An above-knee prosthesis holds the wearer's limb by suction, and this part is the soft layer between the skin and a hard outer socket; 1,000 are needed a year, each for one wearer's limb. Measured from the outer socket's base, the hard room has its floor at 34.5 mm and a rim that runs from 230 mm at the groin to 297 mm over the hip. The room's axis leans 13° back and 2° out, with no undercut along it. A one-way air valve with a 12 mm stem passes both walls at 54 mm height, 235° round from the back over the outer side, and four 4 mm rivets pass at 174, 194, 215 and 255 mm, at 334, 250, 36 and 85°; sweat and bath water reach everything, and the hard rim must not press on the thigh.

The layer has to seal, flex and follow one limb, so it is LDPE sheet, drawn hot over the wearer's plaster model. Because the limb's room has no undercut along its leaning axis, the shell comes off the model, and slides into the hard socket, in one straight pull.

The finished wall is 2 mm. It stands 0.4 mm off the hard wall and 0.2 mm off its floor, which lets it slide home. The floor's edge has an 18 mm outside radius, so that the sheet isn't drawn into a sharp corner.

The brim is trimmed 6 mm above the hard rim all round, so that the thigh meets soft plastic first. The valve's hole is 11.8 mm for the 12 mm stem, and the rivet holes are 4 mm for 4 mm rivets. Neither has clearance, which keeps the suction.

The part in CadQuery (millimetres):

```python
"""Inner socket.

It is drawn from the outer socket's base, with z up, +x to the back and +y to the outer side. The finished solid is then
turned about that origin until the limb's axis stands upright, so that its z is no longer the height above the base.
"""

import math
import cadquery as cq

UP = (0, 0, 1)
BOWL_ROWS = [  # the hard outer socket's outside, from its base to mid height: height, front, back, inner side, outer side, skew in degrees
    (0, -35, 33, -35, 35, 0),
    (12, -45, 34.5, -40, 41, -2),
    (26, -59, 36, -44, 48, -6),
    (44, -67, 38, -46.5, 54, -6),
    (76, -68, 46, -48, 58, 2),
    (104, -77, 55, -50, 64, 9),
    (123, -78, 63.5, -54.5, 71, 12.5),
]
THIGH_ROWS = [  # the same columns: the hard socket's outside above mid height; one wall further in, the room for the limb all the way down
    (30, -60, 26.5, -38.5, 48, -4),
    (60, -65.5, 37, -42.5, 53.5, 2),
    (90, -67, 47, -46.5, 59.5, 6.5),
    (125, -62, 60, -48, 66, 9),
    (160, -56, 75, -50, 74, 11),
    (200, -49, 93, -52, 89, 12),
    (240, -42, 106, -54, 100, 12),
    (335, -26, 133, -59.5, 112, 12),
]
SOCKET_FLOOR = 25
SOCKET_WALL = 6
SOCKET_COVE = 18
LIMB_LEAN, LIMB_SPLAY = 13, 2  # the limb's axis leans back and out; along it the room has no undercut
INNER_GAP, INNER_WALL, INNER_PROUD = 0.4, 2, 6
BRIM = [250, 258, 275, 291, 297, 294, 281, 265, 258, 257, 248, 230, 244, 248, 247, 247]
INNER_EDGE = [(wall, INNER_PROUD) for wall in (2, 14)]
VALVE_SPOT, RIVET_SPOTS = (54, 235), [(174, 334), (215, 36), (255, 85), (194, 250)]  # height, angle round the socket
RIVET_D = 4
AIR_VALVE_STEM = 12
PLATE_T = 9.5
BEDDING = 0.2
INNER_BOTTOM = SOCKET_FLOOR + PLATE_T


def blend(rows, z):
    """The row at height z, on smooth curves that never overshoot the given rows."""
    def rate(i):
        return [(v - u) / (rows[i + 1][0] - rows[i][0]) for u, v in zip(rows[i], rows[i + 1])]

    def lean(i):
        return [2 * p * q / (p + q) if p * q > 0 else 0 for p, q in zip(rate(max(i - 1, 0)), rate(min(i, len(rows) - 2)))]

    k = max(0, min(len(rows) - 2, sum(r[0] <= z for r in rows) - 1))
    h = rows[k + 1][0] - rows[k][0]
    t = (z - rows[k][0]) / h
    ends = zip(rows[k], rows[k + 1], lean(k), lean(k + 1))
    return [(1 - t) ** 2 * ((1 + 2 * t) * a + t * h * p) + t * t * ((3 - 2 * t) * b + (t - 1) * h * q) for a, b, p, q in ends][1:]


def inset(rows, z, wall):
    """The points of the socket's ring at height z, moved one wall inside the sloping skin."""
    points, above, below, moved = socket_ring(rows, z), socket_ring(rows, z + 2), socket_ring(rows, z - 2), []
    for k, p in enumerate(points):
        before, after = (p - points[k - 1]).normalized(), (points[(k + 1) % len(points)] - p).normalized()
        along = (before + after).normalized()
        out = along.cross(cq.Vector(UP))
        moved.append(p - out * (wall * math.hypot(1, (above[k] - below[k]).dot(out) / 4)))
    return moved


def socket_point(rows, z, angle):
    x0, x1, y0, y1, skew = blend(rows, z)
    return cq.Vector((x0 + x1 + (x1 - x0) * math.cos(math.radians(angle))) / 2, (y0 + y1 + (y1 - y0) * math.sin(math.radians(angle + skew))) / 2, z)


def socket_ring(rows, z):
    return [socket_point(rows, z, 360 * k / len(BRIM)) for k in range(len(BRIM))]


def socket_seat(rows, z, angle):
    """The plane that touches the socket's outside there."""
    around = socket_point(rows, z, angle + 1) - socket_point(rows, z, angle - 1)
    upward = socket_point(rows, z + 1, angle) - socket_point(rows, z - 1, angle)
    return cq.Plane(origin=socket_point(rows, z, angle), normal=around.cross(upward))


def hoop(points):
    return cq.Edge.makeSpline(points, periodic=True, parameters=list(range(len(points) + 1)))


def socket_section(rows, z, wall=0):
    return cq.Wire.assembleEdges([hoop(inset(rows, z, wall))])


def socket_body(rows, z0, z1, wall=0, step=10):
    count = round((z1 - z0) / step)
    return cq.Solid.makeLoft([socket_section(rows, z0 + (z1 - z0) * k / count, wall) for k in range(count + 1)])


def limb(lining):
    """What is left inside the outer socket's wall and a lining."""
    bottom = INNER_BOTTOM + max(lining - BEDDING, 0)
    room = cq.Workplane(obj=socket_body(THIGH_ROWS, THIGH_ROWS[0][0], THIGH_ROWS[-1][0], SOCKET_WALL + lining))
    room = room.cut(cq.Workplane("XY").box(400, 400, 2 * bottom), clean=False)
    return room.faces("<Z").edges().fillet(SOCKET_COVE - max(lining - 2 * INNER_GAP, 0))


def brim_line(wall, rise):
    points, peak = [inset(THIGH_ROWS, z + rise, wall)[k] for k, z in enumerate(BRIM)], BRIM.index(max(BRIM))
    return hoop(points[peak:] + points[:peak])


def trimmed(shell, edge):
    """The part of a shell under the brim; edge is the section of the cut, as depths in the wall and heights."""
    knife = cq.Face.makeRuledSurface(*[brim_line(*point) for point in edge])
    return shell.split(knife).solids("<Z")


VALVE_SEAT, RIVET_SEATS = socket_seat(BOWL_ROWS, *VALVE_SPOT), [socket_seat(THIGH_ROWS, *spot) for spot in RIVET_SPOTS]
INNER_HOLES = [(VALVE_SEAT, AIR_VALVE_STEM - 0.2), *((seat, RIVET_D) for seat in RIVET_SEATS)]

# Flexible sheet, drawn over the plaster model of the wearer's limb. Its edge stands above the hard brim, and cushions it
p = limb(INNER_GAP).cut(limb(INNER_GAP + INNER_WALL))
p = trimmed(p, INNER_EDGE)
for seat, d in INNER_HOLES:
    p = p.cut(cq.Workplane(seat).workplane(offset=1).circle(d / 2).extrude(-16))

# along the limb's axis, the way that it comes off the model
result = p.rotate((0, 0, 0), (0, 1, 0), -LIMB_LEAN).rotate((0, 0, 0), (1, 0, 0), LIMB_SPLAY)
```
